The two side plates of a rover's frame stand 66 mm apart at the shock mountings, and this part holds them there. On each side an M3 screw comes through the shock's ball, a stand-off and the 3 mm plate, and reaches 10 mm past the plate's inner face. The shock pushes across that screw with up to 240 N, 18 mm outside the plate, so it also tries to bend whatever is behind the plate. Three motor leads, 2.6 mm thick, cross the part and are tied to it. Four are required each year, for dry and dusty use.

Bending sizes this part. The shock's 240 N acts 18 + 3 = 21 mm from the spacer's end, which makes 5.0 N m, and I let the spacer take all of it, without help from the plate.

A 7 mm round bar with an M3 thread in its end has a section modulus of 32.5 mm³, which gives 155 MPa. 6061-T6 yields at over one and a half times that.

The threads are 11.5 mm deep, so the screws' 10 mm reach never bottoms before the plates are clamped. The length is 66 mm, and the end faces are turned square because they set the plates parallel. Small 0.3 mm chamfers remove the burrs.

A plain round surface also suits the leads: it has no edge to cut them, and a tie can go round it at any angle. Both ends are alike. The bar is sawn, faced, drilled and tapped in the lathe.

The part in CadQuery (millimetres):

```python
"""Frame spacer."""

import cadquery as cq

PITCH = {2.5: 0.45, 3: 0.5, 4: 0.7}
LEAD_IN = 0.3
SPACER_D = 7
FRAME_W, FRAME_SPACER_TAP = 66, 11.5


def tapped(body, end, d, depth):
    """A tapped hole into an end face; under it the core drill goes two pitches on."""
    return (
        body.faces(end).workplane().hole(d - PITCH[d], depth + 2 * PITCH[d])
        .faces(end).workplane().hole(d, depth)
        .faces(end).edges(cq.selectors.RadiusNthSelector(0)).chamfer(0.2)
    )


d = SPACER_D
length = FRAME_W
thread = 3
depth = FRAME_SPACER_TAP

rod = cq.Workplane("XY").circle(d / 2).extrude(length).edges("%CIRCLE").chamfer(LEAD_IN)
for end in (">Z", "<Z"):
    rod = tapped(rod, end, thread, depth)

result = rod
```
